The lower half of a stamping tool, built four times a year, needs one base to hold it on a 2,700 x 1,400 mm press bed, whose 28 mm T-slots run front to back at x = −780, −215, 585 and 940 mm from the tool's centre and take M24 bolts at y = ±490. Steel supports stand on it within x ±1,140 and y ±535, their feet 40 mm above the bed; they bring down up to the press's 2,500 kN, and M20 screws through them end 10 mm above the bed at (−1,110; 408, −503), (−436; 444, −503), (8; ±503), (404; ±240, ±503), (535; −132.5, 130.5), (769; ±408) and (1,110; ±503). Oily slugs from 10 mm holes must drop through to the bed's chutes over x 286 to 464, y ±189, and at x = −843, y = ±281.

The plate lies flat on the bed and is mainly squeezed, so mild steel S235 is enough. It is portal milled from 50 mm plate down to 40 mm, 2,318 x 1,070 mm over the toes, and painted off its seats.

The sixteen M20 threads go right through. The screws stop 10 mm above the bed, which leaves 30 mm of thread, or 1.5 diameters.

Eight slots 28 mm wide are open at the long edges and end at y = ±476. With the tool already on the bed, the M24 bolts slide along the T-slots and into them.

Two windows let the slugs through. One is 240 x 410 mm and clears the outermost slug holes by at least 11 mm. The other, 80 x 640 mm, serves both holes at x = −843. Their corners have a 10 mm radius, as a milling cutter leaves them. Two toes stand out 18 mm at the right-hand end.

CAD program (CadQuery, mm):

```python
"""Clamping plate."""

import cadquery as cq


def both(*places):
    """Each place and its twin on the other side of the x axis."""
    return [(x, side * y) for x, y in places for side in (1, -1)]


PLATE_T = 40
SHOE_L = 2300
MILL_R = 10
PLATE_W, TOE_L, TOE_Y = 1070, 18, (400, 515)
BED_SLOT_W, BED_SLOTS = 28, both(*[(x, 490) for x in (-780, -215, 585, 940)])  # M24 bolts, DIN 650 T-slot 28
SCRAP_WINDOWS = [(260, 500, -205, 205), (-883, -803, -320, 320)]  # as all bays: x from, x to, y from, y to
RISER_X = (-1110, -436, 8, 769, 1110)
RISER_SCREW_Y = 503
SHORT_RISER_X, SHORT_RISER_L, SHORT_RISER_HOLES = 404, 325, (240, RISER_SCREW_Y)  # clear of the slugs
SHORT_RISER_Y, CENTRE_RISER_X = (PLATE_W - SHORT_RISER_L) / 2, 535  # a third short riser stands across the x axis
RISER_SCREWS = ([(x, y) for x, far in zip(RISER_X, (408, 444)) for y in (far, -RISER_SCREW_Y)]
                + both((RISER_X[2], RISER_SCREW_Y), (RISER_X[3], 408), (RISER_X[4], RISER_SCREW_Y)))
SHOE_SCREWS = (RISER_SCREWS + both(*[(SHORT_RISER_X, y) for y in SHORT_RISER_HOLES])
               + [(CENTRE_RISER_X, y - SHORT_RISER_Y) for y in SHORT_RISER_HOLES])
SHOE_SCREW_D = 20


def pocket(bay):
    """The milled rectangle (x from, x to, y from, y to), right through the plate."""
    left, right, near, far = bay
    return (
        cq.Workplane("XY")
        .center((left + right) / 2, (near + far) / 2)
        .rect(right - left, far - near)
        .extrude(PLATE_T)
        .edges("|Z")
        .fillet(MILL_R)
    )


# plate with its two toes
piece = (
    cq.Workplane("XY")
    .rect(SHOE_L, PLATE_W)
    .extrude(PLATE_T)
    .pushPoints(both((SHOE_L / 2, sum(TOE_Y) / 2)))
    .rect(2 * TOE_L, TOE_Y[1] - TOE_Y[0])
    .extrude(PLATE_T)
)

# inner corners at the roots of the toes
piece = (
    piece.edges("|Z")
    .edges(cq.selectors.BoxSelector((SHOE_L / 2 - 1, -PLATE_W / 2 + 1, -1),
                                    (SHOE_L / 2 + 1, PLATE_W / 2 - 1, PLATE_T + 1)))
    .fillet(MILL_R)
)

# bed slots, open at the long edges
for x, y in BED_SLOTS:
    slot = (
        cq.Workplane("XY")
        .center(x, 1.1 * y)
        .slot2D(0.2 * abs(y) + BED_SLOT_W, BED_SLOT_W, 90)
        .extrude(PLATE_T)
    )
    piece = piece.cut(slot)

for bay in SCRAP_WINDOWS:
    piece = piece.cut(pocket(bay))

screw_holes = cq.Workplane("XY").pushPoints(SHOE_SCREWS).circle(SHOE_SCREW_D / 2).extrude(PLATE_T)
result = piece.cut(screw_holes)
```
